Where a wheel's bearing housing is bolted to the robot's 3 mm aluminium tub wall, the wall alone is too soft. Design the reinforcement that lies between the wall's outside and the housing.

From the axle's centre: the housing's barrel is 62 across and passes through; its flange is 94 across, with six M6 screws at a radius of 41, the first one level with the axle. Two M4 screws at the same radius, 30° above level on each side, hold the motor's plate from outside, and their heads must not touch the flange. Inside the tub, two upright ribs stand 52 to 55 before and behind the axle. The wall's bottom bend begins 47 below it.

In a skid turn the wheel gives 280 N upward at 69 outside the wall, and 225 N sideways at 160 below the axle: 55 N m together. Wet and muddy. 400 a year.

The 55 N m has to reach the two ribs instead of bending the bare wall. So the plate is 126 wide: it runs 8 mm past each rib's far face. It rises 70 above the axle, with corners of 30, and ends 47 below, where the wall starts to bend and the flange ends too.

It is 4 mm of 5052, the wall's kind of metal, so it welds to it. That thickness also settles the M4 heads: their countersinks go 2.2 deep to the 4.5 hole and leave 1.8 under them, so the flange lies flat.

The bore is 62.4, which gives the barrel 0.2 all round, and 6.5 mm of metal remains between it and the M6 holes. The outline and all the holes are laser cut; only the two countersinks are drilled afterwards.

CAD program (CadQuery, mm):

```python
"""Doubler."""

import math
import cadquery as cq

CLEAR = {3: 3.4, 4: 4.5, 5: 5.5, 6: 6.6, 8: 9.0}
HOUSING_D = 62
HOUSING_FLANGE_D = 94
HOUSING_BOLT_R = 41
HOUSING_BOLTS = 6
DOUBLER_W, DOUBLER_UP, DOUBLER_T = 126, 70, 4


def ring(radius, count, start=0):
    """Points evenly spaced on a circle."""
    turns = [math.radians(start + 360 * i / count) for i in range(count)]
    return [(radius * math.cos(a), radius * math.sin(a)) for a in turns]


MOTOR_PLATE_SCREWS = ring(HOUSING_BOLT_R, 3, 30)[:2]  # they hold and clock the gearmotor until the axle housing is on

foot = -HOUSING_FLANGE_D / 2
result = (
    cq.Workplane("XY", origin=(0, foot, 0))
    .box(DOUBLER_W, DOUBLER_UP - foot, DOUBLER_T, centered=(True, False, False))
    .edges("|Z").edges("<Y").fillet(6)
    .edges("|Z").edges(">Y").fillet(30)
    .faces(">Z").workplane(origin=(0, 0, DOUBLER_T))
    .hole(HOUSING_D + 0.4)
    .pushPoints(ring(HOUSING_BOLT_R, HOUSING_BOLTS))
    .hole(CLEAR[6])
    .pushPoints(MOTOR_PLATE_SCREWS)
    .cskHole(CLEAR[4], 2 * 1.12 * 4, 90)
)
```
